In a greased toy gearbox one gear turns the drive from a flat-lying motor to upright shafts. It spins on a fixed 2 mm steel pin and rests on a boss; take that boss's top as zero. The motor's pinion has 12 teeth of module 0.5, 20 degrees, shifted out by 0.3 module, and is 7.2 mm across. Its axis crosses the pin's 0.5 mm up, and it covers 7.5 to 12.5 mm from the pin. The reduction there is 3 to 1. The next wheel has 38 teeth of the same module, shifted in by 0.3, on a parallel pin 12.5 mm away, and its teeth stand 0.2 to 2.8 mm up. A boss on that pin's upper end leaves 10.6 mm of radius, and a post in the cover can back the gear up over the motor's mesh. It turns at 3,000 rpm and sees 7.5 mN m at stall; 60,000 a year.

Both meshes go on one acetal moulding: 36 face teeth under a disc, and a 12-tooth spur pinion below it that drives the wheel at 12.5 mm centres. One piece needs no joint to carry torque.

The face teeth lie above the motor's pinion and point down. They take the shape of the rack that the pinion rolls on at each radius, and this limits their width. Rolling needs a radius over 3 × 2.82 = 8.5 mm, and at 10 mm the tips are down to 0.2 mm wide. The teeth therefore start at 8.9 mm and stop there, under a disc 20.2 mm across that clears the neighbouring boss.

Their tips end 3.15 mm up, 0.35 mm over the wheel that passes beneath. The disc is 1.5 mm thick with a flat back, on which the cover's post can bear when the mesh pushes it up. The bore is 2.2 mm, free on the pin, with a lead-in at one end.

CAD program (CadQuery, mm):

```python
"""Crown gear."""

import math
import cadquery as cq

MODULE, PRESSURE, SHIFT, THINNING = 0.5, 20, 0.3, 0.05
PINION_TEETH = 12
CROWN_TEETH = 36
PINION_T = 3.2
END_PLAY = 0.2
GEAR_BORE = 2.2
THIRD_Z = 9.5
SECOND_Z = THIRD_Z + PINION_T - END_PLAY
CROWN_Z = SECOND_Z + PINION_T - END_PLAY
CROWN_R0, CROWN_R1, CROWN_TIP, CROWN_ROOT, CROWN_T = 8.9, 10.1, 2.65, 3.75, 1.5  # tip and root above the motor's axis
MOTOR_Z = 16


def polar(r, angle):
    return r * math.cos(math.radians(angle)), r * math.sin(math.radians(angle))


def involute(angle):
    return math.tan(angle) - angle


def half_tooth(teeth, shift, r):
    """Half the angle, in radians, that an involute tooth fills at radius r."""
    pressure, pitch_r = math.radians(PRESSURE), MODULE * teeth / 2
    thickness = MODULE * (math.pi / 2 + 2 * shift * math.tan(pressure)) - THINNING
    return thickness / (2 * pitch_r) + involute(pressure) - involute(math.acos(min(1, pitch_r * math.cos(pressure) / r)))


def gear_outline(teeth):
    """Pinions are shifted out. A pinion has a tooth on +x."""
    pitch_r, step = MODULE * teeth / 2, 360 / teeth
    root, base, tip = pitch_r + MODULE * (SHIFT - 1.25), pitch_r * math.cos(math.radians(PRESSURE)), pitch_r + MODULE * min(1 + SHIFT, 1.2)
    flank = [(r, math.degrees(half_tooth(teeth, SHIFT, r))) for r in (root, (base + tip) / 2 - 0.15, tip)]
    outline = cq.Workplane("XY")
    for k in range(teeth):
        rising, falling = ([polar(r, step * k + side * a) for r, a in flank] for side in (-1, 1))
        outline = outline.lineTo(*rising[0]) if k else outline.moveTo(*rising[0])
        outline = (
            outline.threePointArc(rising[1], rising[2])
            .lineTo(*falling[2])
            .threePointArc(falling[1], falling[0])
        )
    return outline.close()


def crown_section(r):
    """A face gear's tooth at radius r is the rack that the motor's pinion rolls on there."""
    rolling = r * PINION_TEETH / CROWN_TEETH
    slope = math.tan(math.acos(MODULE * PINION_TEETH / 2 * math.cos(math.radians(PRESSURE)) / rolling))
    half = rolling * (math.pi / PINION_TEETH - half_tooth(PINION_TEETH, SHIFT, rolling)) - THINNING
    side = [(half + (h - rolling) * slope, MOTOR_Z - CROWN_Z + h) for h in (CROWN_TIP, CROWN_ROOT)]
    points = side + [(-y, z) for y, z in side[::-1]]
    return cq.Wire.makePolygon([cq.Vector(r, y, z) for y, z in points], close=True)


disc = MOTOR_Z - CROWN_Z + CROWN_ROOT
tooth = cq.Solid.makeLoft([crown_section(CROWN_R0), crown_section(CROWN_R1 - 0.1)], True)
teeth = (
    cq.Workplane("XY")
    .polarArray(0, 180 / CROWN_TEETH, 360, CROWN_TEETH)
    .eachpoint(lambda loc: tooth.moved(loc))
)
crown = cq.Workplane("XY", origin=(0, 0, disc)).circle(CROWN_R1).extrude(CROWN_T)

result = (
    gear_outline(PINION_TEETH)
    .extrude(disc)
    .union(crown)
    .union(teeth)
    .faces("<Z")
    .workplane(origin=(0, 0, 0))
    .cskHole(GEAR_BORE, GEAR_BORE + 2 * 0.3, 90)
)
```
